- The link between a 6 kg camera pod and the yoke it hangs from. It lets the pod roll ±3° for trimming.
- Datum: top of the pod's deck at the pod's middle; y forward, z up.
- Deck: M6 screws at (±30, −40) and (±30, 60); 5 mm dowels at (15, −32) and (15, 52). Two screw heads, 5.7 mm across and 1.7 mm high, stand up at (±11, −20).
- Yoke: flat underside at z = 11.2, with a pocket 50 x 48 mm (x, y) centred on the datum and reaching z = 45. A fork 38 mm wide, open to the rear from y = −34, leaves room for the safety eye. A 10 mm pin runs along y at z = 27. Trim screws press down at (±33.5, 0).
- Safety eye: M8 shank at (0, −46), pulled with 1.8 kN.
- Loads: 15 N m in roll, 35 N m in tilt.
- The pod's cover leaves an opening of 86 x 127 mm, from y = −58 to 69.
- Dry room; 200 a year.

Roll needs a bearing on the pin and a flat for the trim screws. A plate with a central rib gives both, milled from one piece of 6061 from both sides.

The plate is 84 mm wide and 9 mm thick, which leaves 2.2 mm under the yoke. Its edge, 42 mm out, rises 42 × sin 3° = 2.2 mm, so it meets the yoke at 3° and needs no other stop.

The rib is 20 mm wide and 47.8 mm long, with 0.1 mm of play at each end of the pocket. Its pin bore is reamed to 10.02 mm, with 5 mm of metal at each side. Over that length, 35 N m is a couple of about 730 N.

The M6 heads are countersunk to stay clear of the yoke. The safety eye has a plain 9 mm hole, so its pull can pass straight to the deck. Two pockets, 8 mm across and 2.5 mm deep, clear the screw heads below.

CAD program (CadQuery, mm):

```python
"""Saddle. The origin lies 39 mm under the top of the pod's deck, so z here is the brief's z plus 39."""

import math

import cadquery as cq


def pairs(*spots):
    return [(side * x, y) for x, y in spots for side in SIDES]


SIDES = (1, -1)
CLEAR = {6: 6.6, 8: 9}
SINK = {6: 13.5}
DOWEL_PRESS = 0.03
LEAD_IN = 0.5
HEAD = 84
AXIS_Z = 66
YOKE_POCKET = (50, 48)
PIVOT_D = 10
SADDLE_Y, SADDLE_T, RIB, RIB_TOP = (-57, 68), 9, 20, 78
SADDLE_SCREWS, SADDLE_DOWELS = pairs((30, -40), (30, 60)), [(15, -32), (15, 52)]  # four M6 on 100 x 60
POD_EYE_AT = (0, -46)  # the lanyard's eye stands in the yoke's fork, in the plane of the pull, and is bolted through saddle, deck and connector panel
PIVOT_BORE = PIVOT_D + 0.02
DECK_TOP = 39
LEAVES = {"Bench stay": (32, 22, [(0, -20, 0)])}


def leaf_screws(name):
    _, pitch, places = LEAVES[name]
    return [
        (
            x + side * pitch / 2 * math.cos(math.radians(turn)),
            y + side * pitch / 2 * math.sin(math.radians(turn)),
        )
        for x, y, turn in places
        for side in SIDES
    ]


RIB_LENGTH, SADDLE_RELIEF = YOKE_POCKET[1] - 0.2, (8, 2.5)

top = DECK_TOP + SADDLE_T

rib = (
    cq.Workplane("XY", origin=(0, 0, top))
    .box(RIB, RIB_LENGTH, RIB_TOP - top, centered=(True, True, False))
    .edges("|Z")
    .fillet(2)
    .faces(">Z")
    .edges()
    .chamfer(1)
)

reliefs = (
    cq.Workplane("XY", origin=(0, 0, DECK_TOP))
    .pushPoints(leaf_screws("Bench stay"))
    .circle(SADDLE_RELIEF[0] / 2)
    .extrude(SADDLE_RELIEF[1])
)

saddle = (
    cq.Workplane("XY", origin=(0, sum(SADDLE_Y) / 2, DECK_TOP))
    .box(HEAD, SADDLE_Y[1] - SADDLE_Y[0], SADDLE_T, centered=(True, True, False))
    .edges("|Z")
    .fillet(4)
    .union(rib)
    .copyWorkplane(cq.Workplane("ZX", origin=(0, RIB_LENGTH / 2, AXIS_Z)))
    .pushPoints([(0, 0)])
    .cskHole(PIVOT_BORE, PIVOT_BORE + 2 * LEAD_IN, 90)
    .copyWorkplane(cq.Workplane("XY", origin=(0, 0, top)))
    .pushPoints(SADDLE_SCREWS)
    .cskHole(CLEAR[6], SINK[6], 90)
    .pushPoints(SADDLE_DOWELS)
    .hole(5 - DOWEL_PRESS)
    .pushPoints([POD_EYE_AT])
    .hole(CLEAR[8])
    .cut(reliefs)
)

result = saddle
```
